Two flat members join the hip drive of an exoskeleton to its knee drive and set the thigh's length. Design one of them. Lengths run from the knee axis.

- Hip to knee: 370 to 490 mm in 5 mm steps, which the user must be able to read at the hip housing's end, 183 mm from the hip axis.
- Both housings have a channel 34 mm wide and 3 mm deep, beginning 5 mm from their axis.
- The knee housing has M4 threads at 95 and 123 mm, 9 mm each side of the middle.
- The lock is a steel shoe 140 mm from the hip axis. Its 10 mm spigot, 8.9 mm long, must pass through and enter the housing by at least 2.5 mm. Two cross ribs, 2.4 wide, 1.2 high and 24.4 mm long over their round ends, stand 10 mm either side of the spigot.
- Load: 2.6 kN lengthwise; 64 N m fore and aft.
- 240 a year, handled daily.

The bar is milled from 7075 and hard anodised, since it slides at every refitting. Slot, notches, countersinks and scale are all cut from one side.

- Section 33.9 x 6 mm. The width leaves 0.1 mm in the channel; the thickness lets the spigot enter the housing by 2.9 mm.
- It runs from 85 to 364 mm. At the shortest setting its tip stops 1 mm short of the channel's end; at the longest, 57 mm stays in the hip housing.
- A 10.4 mm slot lets the spigot travel, and its ends stop it at 370 and 490 mm.
- Cross notches 2.5 wide and 1.4 deep repeat every 5 mm. Beside the slot each rib bears on 11.6 mm, so 2.6 kN presses with 93 MPa.
- At the notched slot, where a figure's stroke can cross the same section, bending gives 64 MPa and the lengthwise load 22 MPa.
- Engraved marks, alternately left and right, show the 5 mm steps. Bare, the 25 marks would have to be counted to find the length, so every second one, from 370 to 490, bears its length in figures 2.5 mm high, engraved lengthwise in the 4.2 mm between notches and edge. Each number stands on the knee's side of its mark, just outside the hip housing when that length is set, and 0.7 mm from it; the next mark is 2.5 mm away, so the two aren't confused.
- Marks and figures are filled with white paint after anodising, as bare grooves would be as dark as the bar.

The model, in FreeCAD:

```python
"""Thigh bar."""

import math

import FreeCAD as App
import Part
from FreeCAD import Vector


def polar(radius, angle, about=(0, 0)):
    return (about[0] + radius * math.cos(math.radians(angle)), about[1] + radius * math.sin(math.radians(angle)))


THIGH = (370, 420, 490)
CLEAR = {3: 3.4, 4: 4.5, 5: 5.5, 6: 6.6, 8: 9, 10: 11}
SUNK = 2.24  # ISO 10642 head, in diameters
DRIVE_LEN = 183
BAR_X = 35
BAR_W = 34
BAR_T = 6
BAR_START = 85
BAR_END = 364
BAR_SCREWS = [(BAR_X + dx, y) for dx in (-9, 9) for y in (95, 123)]
TICK = (1, 0.3)  # width and depth of the scale's marks
# the scale's figures are made of up to seven strokes, whose ends overlap; marks and figures are filled with white paint after anodising
FIGURE_STROKES = {"a": ((0.1, 1.05), (1.1, 1.05)), "b": ((1.2, 0.05), (1.2, 1.05)), "c": ((1.2, -1.05), (1.2, -0.05)), "d": ((0.1, -1.05), (1.1, -1.05)),
                  "e": ((0, -1.05), (0, -0.05)), "f": ((0, 0.05), (0, 1.05)), "g": ((0.1, 0), (1.1, 0))}
FIGURES = ["abcdef", "bc", "abdeg", "abcdg", "bcfg", "acdfg", "acdefg", "abc", "abcdefg", "abcdfg"]  # 0 to 9
FIGURE = (0.4, 2.1, -6.8)  # width of a stroke, step from figure to figure, and the first one's place from its mark
THIGH_STUD = (BAR_X, 140)
LENGTH_STEP = 5
NOTCH = (2.5, 1.4)
SADDLE_RIBS = (-10, 10)
BAR_NOTCH = 23
SPIGOT_D = 10


def slot(a, b, width, z0, z1):
    way, r = math.degrees(math.atan2(b[1] - a[1], b[0] - a[0])), width / 2
    a0, b0, b1, b2, a2, a1 = [Vector(*polar(r, way + turn, end), z0)
                              for turn, end in ((-90, a), (-90, b), (0, b), (90, b), (90, a), (180, a))]
    outline = [Part.LineSegment(a0, b0), Part.Arc(b0, b1, b2), Part.LineSegment(b2, a2), Part.Arc(a2, a1, a0)]
    return Part.Face(Part.Wire([curve.toShape() for curve in outline])).extrude(Vector(0, 0, z1 - z0))


def travel_slot(a, b, stud, z0, z1, play=0.4):
    """A slot whose ends stop a stud of that diameter at a and at b."""
    way = math.degrees(math.atan2(b[1] - a[1], b[0] - a[0]))
    return slot(polar(play / 2, way, a), polar(-play / 2, way, b), stud + play, z0, z1)


def bored(spots, profile):
    """Holes with that (radius, depth) profile. A spot's z points out of the material."""
    points = [Vector(0, 0, 0), *(Vector(r, 0, -depth) for r, depth in profile), Vector(0, 0, 0)]
    tool = Part.Face(Part.makePolygon(points)).revolve(Vector(0, 0, 0), Vector(0, 0, 1), 360)
    return [tool.translated(spot) for spot in spots]


def countersunk(spots, d, depth):
    head, shank = SUNK * d / 2, CLEAR[d] / 2
    return bored(spots, [(head, 0), (shank, head - shank), (shank, depth), (0, depth)])


def thigh_ticks():
    """One for each step of thigh length, read at the hip drive's end."""
    return [((BAR_X + side * 14, y), (BAR_X + side * 16, y)) for k, y in enumerate(range(THIGH[0] - DRIVE_LEN, THIGH[2] - DRIVE_LEN + 1, LENGTH_STEP)) for side in [(-1) ** k]]


def thigh_figures():
    """The length at every second mark, on the knee's side of it, read toward the hip."""
    (wide, pitch, start), figures = FIGURE, []
    for y in range(THIGH[0] - DRIVE_LEN, THIGH[2] - DRIVE_LEN + 1, 2 * LENGTH_STEP):
        for k, figure in enumerate(str(y + DRIVE_LEN)):
            x0, y0 = BAR_X + 15, y + start + k * pitch
            strokes = []
            for name in FIGURES[int(figure)]:
                a, b = [(x0 - v, y0 + u) for u, v in FIGURE_STROKES[name]]
                strokes.append(slot(a, b, wide, BAR_T - TICK[1], BAR_T))
            figures.append(strokes[0].multiFuse(strokes[1:]).removeSplitter())
    return figures


def notches(x, length, travel, ribs):
    """The lines across a bar where a lock's ribs stand at some step of its travel."""
    first, last = travel[0] + ribs[0], travel[1] + ribs[-1]
    return [((x - length / 2, y), (x + length / 2, y)) for k in range(round((last - first) / LENGTH_STEP) + 1) for y in [first + k * LENGTH_STEP]]


BAR_TRAVEL = (THIGH[0] - THIGH_STUD[1], THIGH[2] - THIGH_STUD[1])
BAR_NOTCHES = notches(BAR_X, BAR_NOTCH, BAR_TRAVEL, SADDLE_RIBS)


def make_thigh_bar():
    """Screwed to the knee drive; it slides in the hip drive's channel."""
    bar = Part.makeBox(BAR_W - 0.1, BAR_END - BAR_START, BAR_T, Vector(BAR_X - BAR_W / 2 + 0.05, BAR_START, 0))
    bar = bar.makeFillet(4, [e for e in bar.Edges if e.BoundBox.ZLength > BAR_T / 2])
    bar = bar.cut(travel_slot(*((BAR_X, y) for y in BAR_TRAVEL), SPIGOT_D, 0, BAR_T))
    bar = bar.cut([slot(a, b, NOTCH[0], BAR_T - NOTCH[1], BAR_T) for a, b in BAR_NOTCHES])
    bar = bar.cut([slot(a, b, TICK[0], BAR_T - TICK[1], BAR_T) for a, b in thigh_ticks()])
    bar = bar.cut(thigh_figures())
    bar = bar.cut(countersunk([Vector(x, y, BAR_T) for x, y in BAR_SCREWS], 4, BAR_T))
    return bar.removeSplitter()


result = make_thigh_bar()
Part.show(result)
```
